- Stiffens one short edge of a benchtop machine's base plate; the right-hand one also holds the emergency stop button. One design for both sides, 120 a year.
- Two people lift the machine by these edges, 200 N a side.
- Datum: middle of the edge, on the plate's top face. M4 threads in the plate at ±90 and ±270 mm along it, on a line 381.5 mm from the machine's centre.
- Free space: from 364 mm (flats of the feet's nuts) to 398 mm (housing wall) from the centre, 46 mm high, 596 mm long.
- Stop button: M16 thread with a 20 mm ring nut behind the panel, 28 mm deep, facing outward, 180 mm forward of the middle and 16 mm above the plate.

Only 34 mm of width is free between the foot nuts and the housing, so a 31.75 mm square tube is about the largest that fits. I saw it to 590 mm from 6061 with a 3.175 mm wall. With 200 N at the middle of a 540 mm span it sees 27 N m, and 27,000 / 3,150 mm³ = 8.6 MPa.

The four M4 screws clamp the lower wall only, since a screw through both walls would squeeze the tube. Their heads and the key go in through 7.9 mm holes in the upper wall.

The button sits in a 16.5 mm hole in the outer wall. A 24 mm hole opposite lets its 20 mm ring nut in. The left beam gets the same two holes and leaves them empty; one drilling jig then serves both sides.

CAD program (FreeCAD, mm):

```python
"""Side beam. The right one carries the stop button, whose nut goes in through the inner wall.
The origin is the tube's centre, 15.875 above the plate's top face; x runs along the edge toward the machine's back, and on the right -y points outward."""

import FreeCAD as App
import Part
from FreeCAD import Vector

CLEAR = {2.5: 2.9, 3: 3.4, 4: 4.5, 5: 5.5, 6: 6.6}
COUNTERBORE = {3: 6.35, 4: 7.9, 5: 9.5, 6: 11.1}
UP = Vector(0, 0, 1)
FRONT = Vector(0, -1, 0)
BACK = Vector(0, 1, 0)
BEAM = 31.75
BEAM_WALL = 3.175
SIDE_BEAM_L = 590
SIDE_BEAM_HOLES = (-270, -90, 90, 270)
STOP_Y = -180
STOP_THREAD = 16
STOP_ACCESS = 24


def plain(d, depth, spot, out=UP):
    return Part.makeCylinder(d / 2, depth, spot, out * -1)


def counterbored(m, sink, depth, spot, out=UP):
    return plain(COUNTERBORE[m], sink, spot, out).fuse(plain(CLEAR[m], depth, spot, out))


def beam(length, xs):
    """Square tube, screwed down through its lower wall; the key goes in through the upper one."""
    inner = BEAM - 2 * BEAM_WALL
    tube = Part.makeBox(length, BEAM, BEAM, Vector(-length / 2, -BEAM / 2, -BEAM / 2))
    tube = tube.cut(Part.makeBox(length, inner, inner, Vector(-length / 2, -inner / 2, -inner / 2)))
    return tube.cut([counterbored(4, BEAM / 2, BEAM, Vector(x, 0, BEAM / 2)) for x in xs])


side = beam(SIDE_BEAM_L, SIDE_BEAM_HOLES)
side = side.cut(plain(STOP_THREAD + 0.5, BEAM_WALL, Vector(STOP_Y, -BEAM / 2, 0), FRONT))
side = side.cut(plain(STOP_ACCESS, BEAM_WALL, Vector(STOP_Y, BEAM / 2, 0), BACK))

result = side
Part.show(result)
```
